Under the rear of our floor robot is a flat plate, 3 mm above the floor, that needs something to wipe with. Origin is the robot's centre, x forward.

The plate's rear edge is an arc with a radius of 172 mm. In front it ends in a straight line across the robot at x -78, where a ramp begins that reaches down to 1.6 mm above the floor. Four felt wicks in the plate, at a radius of 161 mm, give off the water. The plate also carries four strips of hook tape, 12 x 90 mm: three in a row along x -86 and one at x -130. They stand 0.4 mm out of it.

The wiper must come off for the washing machine and go back on without tools. The robot pulls it forward at 0.26 m/s. One per robot, 50,000 a year.

Microfibre soaks up water from the wicks, stands washing, and its pile clings to the hook tape, so the cloth needs no fastener of its own. It is one flat piece, cut on a steel-rule die.

The gap is 3 mm and the cloth is 4 mm thick. The plate therefore squeezes the pile by 1 mm, and that presses the cloth on the floor. A 3 mm cloth would only just touch.

The outline follows the plate but stays inside it. The rear arc has a radius of 170.5 mm, 1.5 mm short of the edge, so the cloth doesn't catch on furniture legs. It still covers all four wicks. The straight front edge lies at x -78.5, just behind the ramp. This shields its upper part, and the row of three tapes holds it close by, where a cloth dragged forward would otherwise roll under.

The model, in CadQuery:

```python
"""Mop cloth."""

import math
import cadquery as cq

TANK_R = (149.8, 172)
TANK_Z = 3
MOP_X = -78
CLOTH_T = TANK_Z + 1

radius = TANK_R[1] - 1.5
front = MOP_X - 0.5
half_width = math.sqrt(radius**2 - front**2)

cloth = (
    cq.Workplane("XY")
    .moveTo(front, half_width)
    .threePointArc((-radius, 0), (front, -half_width))
    .close()
    .extrude(CLOTH_T)
)

result = cloth
```
